- The part of a mecanum wheel that touches the floor: it must grip, and roll freely on its own axle.
- Wheel: 147 mm across and round as it turns. The roller's middle lies 65 mm from the wheel's axis, and its axle is slanted 45°.
- Axle: steel, 3 mm, fixed.
- Bushes: one pressed into each end, 4.5 mm outside, reaching 4.25 mm in, with a flange 7.5 mm across and 0.75 mm thick.
- Pocket in the wheel: 42.3 mm between end faces, 17.8 mm wide.
- Load: 50 N when only two wheels carry the robot.
- 600 a year; used ones are thrown away as contaminated waste.

At 600 identical pieces a year a small mould pays, and TPU gives grip and wear in one material with no core to bond.

The wheel is round only if the roller is a barrel. At the crown the radius is 73.5 - 65 = 8.5 mm. At 20 mm along the slanted axle, the axle is √(65² + 14.1²) = 66.5 mm from the wheel's centre, so the end radius must be 7 mm. With 40 mm of length and two flanges, it keeps 0.8 mm of end play in the pocket.

The mould parts at the crown, where the barrel is widest, and each half carries half of the core pin. For release the bore narrows from 4 mm to 3.6 mm at the middle, still clear of the axle. The end seats are 4.4 mm across and 5 mm deep, so the bushes press in by 0.1 mm and seat on their flanges.

The part in build123d (millimetres):

```python
"""Roller. Its barrel keeps the tyre round."""

from build123d import *

ROLLER_R, ROLLER_END_R, ROLLER_L = 8.5, 7, 40
BUSH_L = 5
ROLLER_SEAT = 4.4
ROLLER_BORE = 4
ROLLER_WAIST = 3.6

end = ROLLER_L / 2
bore = [(ROLLER_END_R, end), (ROLLER_SEAT / 2, end), (ROLLER_SEAT / 2, end - BUSH_L), (ROLLER_BORE / 2, end - BUSH_L)]
with BuildPart() as roller:
    with BuildSketch(Plane.XZ):
        with BuildLine():
            ThreePointArc((ROLLER_END_R, -end), (ROLLER_R, 0), (ROLLER_END_R, end))
            Polyline(*bore, (ROLLER_WAIST / 2, 0), *[(r, -z) for r, z in reversed(bore)])
        make_face()
    revolve(axis=Axis.Z)

result = roller.part
```
